Glass tape holds a servo rotor's magnets. Its edge ends in a groove of an aluminium end plate and needs a ring to keep it there up to 5,000 rpm. Distances count outward from the rotor core's end face.

- The tape lies in the groove up to 8.5 mm, 76.9 mm across its outside.
- Behind it the plate has a land of 77.08 mm, from 9.2 to 12.5 mm.
- The plate's rim ends at 13 mm, and its bore is 71 mm.
- The finished rotor is lowered through a stator bore of 80 mm.
- The ring sits close to the magnets and must not draw their flux.
- Temperature: −20 to 130 °C.
- Quantity: 10,000 a year.

The room is thin: 77 mm inside and 80 outside, less clearance for lowering the rotor. An outside of 78.8 mm leaves 0.6 mm all round and a wall of 0.9 mm. So thin a ring needs a strong metal that is not magnetic, hence stainless 304.

The 77 mm bore is 0.08 mm tight on the land. That stretches the ring by 0.08 / 77, or about 200 MPa if the plate did not give at all. Heating by 150 K opens the bore by about 0.2 mm, enough to slip it on. In service the aluminium grows faster than the ring, so the fit tightens with heat.

The ring starts at 5 mm and so covers 3.5 mm of the tape's edge. A 1 mm lip turns in over the rim to 71 mm and sets the ring's depth. The bore's entry is chamfered, so that it does not cut the tape.

Turning from tube makes chips of over two thirds of the metal, at least 44 g a ring, since the lip calls for a tube wall of 3.9 mm or more. It is still the choice: drawing the ring from sheet would make the 304 somewhat magnetic, and the bore would need turning for its fit all the same.

The part in build123d (millimetres):

```python
"""Bandage ring. z = 0 is the rotor core's end face, and z counts outward."""

from build123d import *

RIM_BORE = 71
RIM_TO = 13
RING_D = 78.8
RING_FROM = 5
RING_LIP = 1
RING_EDGE = 0.3
RING_BORE = 77


def outline(corners, plane=Plane.XY):
    """A sketch through corners (x, y) or (x, y, radius)."""
    with BuildSketch(plane) as sketch:
        Polygon(*[c[:2] for c in corners], align=None)
        for radius in sorted({c[2] for c in corners if len(c) > 2}):
            round_ones = [Vector(*c[:2]) for c in corners if c[2:] == (radius,)]
            fillet([v for v in sketch.vertices() if any((Vector(v) - corner).length < 0.001 for corner in round_ones)], radius)
    return sketch.sketch


def section(corners):
    """A half section (radius, z) to revolve about Z."""
    return outline(corners, Plane.XZ)


bore, back = RING_BORE / 2, RIM_TO + RING_LIP
with BuildPart() as ring:
    revolve(section([(bore + RING_EDGE, RING_FROM), (RING_D / 2, RING_FROM), (RING_D / 2, back - RING_EDGE), (RING_D / 2 - RING_EDGE, back), (RIM_BORE / 2, back),
                     (RIM_BORE / 2, RIM_TO), (bore, RIM_TO, 0.4), (bore, RING_FROM + 2 * RING_EDGE)]), Axis.Z)

result = ring.part
```
